The upper arm of a robot needs a straight, hollow member between two end fittings whose shoulders stand 582 mm apart. Each fitting has a spigot Ø140.8 × 50 that enters the member, with a Ø6 pin hole 25 mm from its shoulder. Both pins lie on the same side, in one line, and keep the axes at the two ends parallel. Screw heads round the fittings limit the outside to Ø155. Bending reaches 1600 N m. What matters more is sag: a 30 kg payload hangs 1380 mm beyond the middle of the member, and should drop by less than 1 mm through this piece's bending. Cables run inside. The yearly need is 60.

Sag decides the section. The payload bends the member with 294 N × 1.38 m = 406 N m. A stock 6061-T6 tube of Ø152.4 × 6.35 has a second moment of 7.8 × 10⁶ mm⁴, so it turns by 0.44 mrad over 582 mm. That is 0.6 mm at the payload.

The tube is sawn to length, then faced and bored at both ends. The Ø141 sockets leave 0.1 mm all round the spigots for epoxy and are 52 mm deep, 2 mm more than the spigot, so the shoulders seat first. The wall there is still 5.7 mm, and 1600 N m gives 17 MPa.

The two Ø6.1 pin holes are drilled on one line along the tube. The pins fit tightly in the spigots and only set the angle; the bond carries the load.

The model, in build123d:

```python
"""Upper arm tube. Faced and bored at both ends. Its two pin holes lie on one line, which sets the axes at its ends parallel."""

import math
from types import SimpleNamespace
from build123d import *

UPPER_ARM = 850
ARM_TUBE, ARM_WALL = 152.4, 6.35
ARM_SOCKET = 141
SOCKET_RUN_OUT = 2
ARM_LAP = 50
TUBE_PIN = (6, 10)
ARM_PIN_ANGLE = 180
COLLAR_PILOT = 4
LOWER_COLLAR_T = 15
UPPER_COLLAR_T = 25
GEAR_PILOT = 4
PLATE_T = 4.76
SINK_T = 6.35
STANDOFF = 8
DOWEL_PLAY = 0.1  # round a dowel's free end: the spigot centres a link, and the dowel only clocks it
SEAL_SHOULDER, BEARING_LIP, WAVE_RECESS = 3, 1.5, 2  # SEAL_SHOULDER: from the shaft seal to the front bearing
CARRIER_ENGAGED = 4.5
TRACK_GAP = 0.5
READ_GAP = 3
TUBE_BEARING_IN = 2.5
GRIP_WEB = 1.5
SHELL_GAP = 0.8
SINK_SCREW = (6, 16)


class Joint:
    """One size of joint. The places along its axis follow from the lengths of its parts."""

    def __init__(self, **sizes):
        self.__dict__.update(sizes)
        self.ring_end = self.gear_seat + self.ring
        self.boss_end = self.race_end + 4
        self.wall_z = self.gear_end + GEAR_PILOT
        self.seal_z = self.gear_end + 0.5
        self.seal_end = self.seal_z + self.shaft_seal[2]
        self.bearing_z = self.seal_end + SEAL_SHOULDER
        self.bearing_end = self.bearing_z + self.front_bearing[2]
        self.carrier_z = self.bearing_z - (self.carrier_screw[1] - CARRIER_ENGAGED)
        self.carrier_d, self.carrier_pcd = self.front_bearing[1] + 15, self.front_bearing[1] + 8
        self.winding_z = self.bearing_end + BEARING_LIP + 1
        self.stack_z = self.winding_z + self.end_turns
        self.winding_end = self.stack_z + self.stack + self.end_turns
        self.rear_z = self.winding_end + 1
        self.motor_end = self.rear_z + 2
        self.rear_end = self.rear_z + self.rear_t
        self.brake_end = self.rear_end + self.brake_t
        self.wave_end = self.gear_end - 1
        self.wave_z = self.wave_end - self.wave
        self.shaft_z, self.shaft_end = self.wave_end - WAVE_RECESS, self.brake_end + TRACK_GAP + self.track_h
        self.track_z = self.shaft_end + TRACK_GAP + self.track_h
        self.plate_z = self.track_z + READ_GAP
        self.spacer = round(self.plate_z - self.rear_end)
        self.tube_d, self.tube_end = self.tube_bearing[0], self.plate_z + TUBE_BEARING_IN
        self.tube_flat = self.tube_d / 2 + 0.2
        # With a heat sink of its own, the board stands on that, and not on the reader's plate.
        self.drive_z, self.plate_t, self.grip_web = (self.deck_z, PLATE_T, SINK_T) if self.sink_d else (self.plate_z, SINK_T, GRIP_WEB)
        self.drive_end, self.board_z = self.drive_z + SINK_T, self.drive_z + STANDOFF
        # A plate with an ear lies over its ledge; one that is too wide for the cap end comes with the cartridge, and lies under its ledges.
        self.ledge_z = self.drive_z - SHELL_GAP if self.ear else self.drive_end + SHELL_GAP
        self.shoulder_bore = self.motor_d + 1


def plug_size(piece, size, wire_z, pins=0, pitch=0, drill=0, row=0, tabs=0):
    """A plug in its board socket: (width, length, height), the height of its wires, the pins that pass the board `row` behind its wire face,
    and the tabs that pass it so far ahead of the pins."""
    return SimpleNamespace(piece=piece, size=size, wire_z=wire_z, pins=pins, pitch=pitch, drill=drill, row=row, tabs=tabs)


def strand(d, colour, x, y=0):
    return SimpleNamespace(d=d, colour=colour, x=x, y=y)


def loose_strands(name, power_d, colours, xs, loop):
    """Two power wires and the bus in a row, with a stop wire on each side of the bus. `loop` is the outside of their clip."""
    power = [strand(power_d, colour, x) for colour, x in zip(colours, xs)]
    stops = [strand(STOP_D, colour, xs[2], side * STOP_ASIDE) for colour, side in (("yellow", 1), ("pink", -1))]
    return SimpleNamespace(name=name, strands=[*power, strand(BUS_D, "violet", xs[2]), *stops], bend=math.ceil(2 * BEND * power_d) / 2, loop=loop)


XT60, LCC60 = plug_size("Large harness plug", (16, 31, 8.5), 4.2, 2, 7.2, 2.7, 29, 6), plug_size("Large motor plug", (26, 33, 10), 5, 3, 8, 4, 30, 6)
XT60_UPRIGHT, MR60_UPRIGHT = plug_size("Elbow harness plug", (16, 9, 30), 26.5, 2, 7.2, 4.5, 4.5), plug_size("Elbow motor plug", (21, 9, 30), 26.5, 3, 6.5, 3.6, 4.5)
XT30 = plug_size("Wrist harness plug", (11, 24, 5.5), 2.7, 2, 5, 1.9, 22, 10)
CONTROL_PLUG = plug_size("Control plug", (12.5, 12, 6), 2.8, pitch=1.5)
BEND, BUS_D, STOP_D, STOP_ASIDE = 3.15, 2.2, 1.2, 2.5  # BEND: a cable's radius in diameters
HEAVY = loose_strands("Heavy", 4.2, ("black", "red"), (-4.6, 0.6, 5), 16)
LIGHT = loose_strands("Light", 2.2, ("red", "black"), (-3.4, -0.4, 2.8), 12)
LARGE_BOARD = SimpleNamespace(
    name="Large", d=160, hole=26, pcd=146, pad=(34, 16, 2), bridges=[(-45, 33, 0), (-28, 0, 270), (-45, -33, 180)], notches=[],
    plugs=dict(shaft=(XT60, -2, -31, 90), branch=(XT60, -6, 76, 90), motor=(LCC60, -79, 0, 180),
               shaft_control=(CONTROL_PLUG, 24, 0, 180), branch_control=(CONTROL_PLUG, 10.5, 77, 90)),
    lead_angle=15, signal_r=78, rise=dict(branch=89.5, branch_control=86, motor=92.5, signal=85.5), shaft_wires=HEAVY, branch_wires=HEAVY)
ELBOW_BOARD = SimpleNamespace(
    name="Elbow", d=102, hole=16, pcd=93, pad=(22, 12, 2), bridges=[(-21, 23, 180), (21, -25, 0), (-22, -23, 0)],
    notches=[(90, 43, 32), (180, 43, 24), (25, 42, 7), (-25, 42, 7)],
    plugs=dict(shaft=(XT30, -1.5, -15, 90), branch=(XT60_UPRIGHT, -4, 34.5, 90), motor=(MR60_UPRIGHT, -37, 0, 180),
               shaft_control=(CONTROL_PLUG, 27, 0, 180), branch_control=(CONTROL_PLUG, 11.5, 38, 90)),
    lead_angle=25, signal_r=41, rise=dict(branch=47.8, branch_control=46.5, motor=47.8, signal=50), shaft_wires=LIGHT, branch_wires=HEAVY)
LARGE = Joint(
    name="Large", od=208, wall=8, length=250, branch_z=118, branch=120, blend=116, branch_rim=22,
    slant=25, slant_z=183, cap_top_d=203, cap_edge=32, cap_wall=3, inset_d=127, inset=5, inset_blend=4, cap_pcd=180, cap_screw=(4, 10),
    deck_z=218.5, lugs=[(68, 0), (112, 0), (210, 60), (330, 60)], lug_r=88, lug_m=SINK_SCREW[0], ledges=[], ear=False,
    sleeve_d=204, spigot_d=184, spigot=24, throat_d=156, seam_z=-9, seam_screw=(6, 20), seam_screws=24, dowel=(6, 16), dowel_r=85,
    lip_seal=(175, 195, 8), web_d=150, web_z=-19, output_d=124, output_pcd=84, output_screw=(14, 35),
    gear=50, ratio=160, gear_d=190, gear_body=157, gear_flange=39, gear_seat=58, gear_end=82, ring=30, race_end=35, rollers=(144, 29, 8.5),
    gear_pcd=174, gear_screw=(8, 55), gear_screws=14, spline_d=127, pilot_d=135, wave=18, wave_pcd=49, wave_screw=(5, 25),
    motor_d=158, stator_d=132, gap_d=84, rotor_bore=58, stack=40, end_turns=8, tie_pcd=146, tie_bolt=(6, 110), rear_t=13,
    shaft_seal=(58, 72, 7), front_bearing=(60, 78, 10), rear_bearing=(55, 72, 9), tube_bearing=(30, 37, 4), bearings=("6812", "6811", "6706"),
    shaft_bore=40, hub_d=54, hub_flats=50, tail_d=48, spring_gap=1.5, washer=(0.7, 6, 0.8), snap_groove=58.8, carrier_screw=(3, 12),
    tube_seal=(35, 42, 4), tube=(38.1, 5.56), ring_seat=32, grip=(24, 21), guard=(25, 28, 35), coil=(45, -39.5),
    brake_d=106, brake_t=24, brake_pcd=96, brake_screw=(4, 35), phase_wire=4.2, lead_r=58,
    track_d=80, output_track_d=56, track_h=5, set_screw=(3, 6),
    plate_screw=(4, 12), spacer_pcd=116, plate_d=128, plate_notches=[], board=LARGE_BOARD,
    sink_d=190, sink_notches=[(90, 82, 34), (180, 84, 32), (15, 81, 10), (-15, 81, 10)],
    motor_nm=9.5, motor_kt=0.21, brake_nm=10, tilt_nm=1700, rated=1090, peak=1530,
    grams=dict(outer=3700, inner=3100, flex=350, spline=1500, wave=1350, stator=2700, rotor=850, brake=1150, disc=150, front=105, rear=80, tube=8))
ELBOW = Joint(
    name="Elbow", od=182, wall=6, length=215, branch_z=102, branch=112, blend=100, branch_rim=19, end_edge=34,
    lugs=[], ledges=[147, 213, 270], ledge_r=53.5, ledge_d=129, ear=False,
    sleeve_d=178, spigot_d=160, spigot=20, throat_d=132, seam_z=-8.5, seam_screw=(6, 20), seam_screws=16, dowel=(6, 16), dowel_r=73,
    lip_seal=(145, 165, 8), web_d=122, web_z=-16, output_d=100, output_pcd=68, output_screw=(10, 30),
    gear=40, ratio=120, gear_d=160, gear_body=127, gear_flange=27, gear_seat=46, gear_end=64, ring=26, race_end=26, rollers=(119, 29, 6),
    gear_pcd=144, gear_screw=(8, 45), gear_screws=10, spline_d=102, pilot_d=108, wave=14, wave_pcd=40, wave_screw=(4, 20),
    motor_d=128, stator_d=104, gap_d=70, rotor_bore=48, stack=34, end_turns=6, tie_pcd=118, tie_bolt=(5, 90), rear_t=11,
    shaft_seal=(48, 60, 5), front_bearing=(50, 65, 7), rear_bearing=(45, 58, 7), tube_bearing=(25, 32, 4), bearings=("6810", "6809", "6705"),
    shaft_bore=32, hub_d=44, hub_flats=40, tail_d=39, spring_gap=1.5, washer=(0.7, 5, 0.7), snap_groove=48.8, carrier_screw=(3, 10),
    tube_seal=(28, 35, 4), tube=(31.75, 4.76), ring_seat=26.5, grip=(18, 16), guard=(20, 23, 30),
    brake_d=90, brake_t=18, brake_pcd=80, brake_screw=(4, 25), phase_wire=3.4, lead_r=ELBOW_BOARD.rise["motor"],
    track_d=68, output_track_d=48, track_h=5, set_screw=(3, 6),
    plate_screw=(5, 16), spacer_pcd=112, plate_d=127, plate_notches=ELBOW_BOARD.notches, board=ELBOW_BOARD, sink_d=0,
    motor_nm=5.7, motor_kt=0.21, brake_nm=7.5, tilt_nm=759, rated=500, peak=800,
    grams=dict(outer=1900, inner=1650, flex=200, spline=900, wave=800, stator=1400, rotor=500, brake=600, disc=90, front=52, rear=40, tube=7))
ARM_TUBE_LENGTH = UPPER_ARM - (LARGE.branch - COLLAR_PILOT + LOWER_COLLAR_T) - (ELBOW.branch + UPPER_COLLAR_T)


def chamfered(profile):
    """The corners of a turned section (diameter, z); a third number is a chamfer on that corner."""
    corners = []
    for before, (d, z, *chamfer_size), after in zip(profile[-1:] + profile[:-1], profile, profile[1:] + profile[:1]):
        for other in (before, after) if chamfer_size else ():
            step = chamfer_size[0] / math.hypot((other[0] - d) / 2, other[1] - z)
            corners.append((d + (other[0] - d) * step, z + (other[1] - z) * step))
        if not chamfer_size:
            corners.append((d, z))
    return corners


def turned(profile):
    with BuildPart() as body:
        with BuildSketch(Plane.XZ) as section:
            Polygon(*[(d / 2, z) for d, z in chamfered(profile)], align=None)
        revolve(section.sketch, Axis.Z)
    return body.part


def ring(bore, outside, z0, z1):
    return turned([(bore, z0), (outside, z0), (outside, z1), (bore, z1)])


def radial(d, z, angle):
    """A place on a round face, with its +z pointing outward."""
    return Rot(0, 0, angle) * Pos(d / 2, 0, z) * Rot(0, 90, 0)


def cut(tool, places=(Location(),)):
    add([place * tool for place in places], mode=Mode.SUBTRACT)


def through(d, depth):
    return ring(0, d, -depth - 0.5, 0.5)


ARM_SIZES = SimpleNamespace(d=ARM_TUBE, wall=ARM_WALL, length=ARM_TUBE_LENGTH, socket=ARM_SOCKET, lap=ARM_LAP, pin_angle=ARM_PIN_ANGLE)


def pin_places(t):
    return [radial(t.d, z, t.pin_angle) for z in (t.lap / 2, t.length - t.lap / 2)]


t = ARM_SIZES

bore, deep = t.d - 2 * t.wall, t.lap + SOCKET_RUN_OUT
with BuildPart() as part:
    add(turned([(t.socket, 0, 0.5), (t.d, 0), (t.d, t.length), (t.socket, t.length, 0.5), (t.socket, t.length - deep), (bore, t.length - deep),
                (bore, deep), (t.socket, deep)]))
    cut(through(TUBE_PIN[0] + DOWEL_PLAY, t.wall), pin_places(t))

result = part.part
```
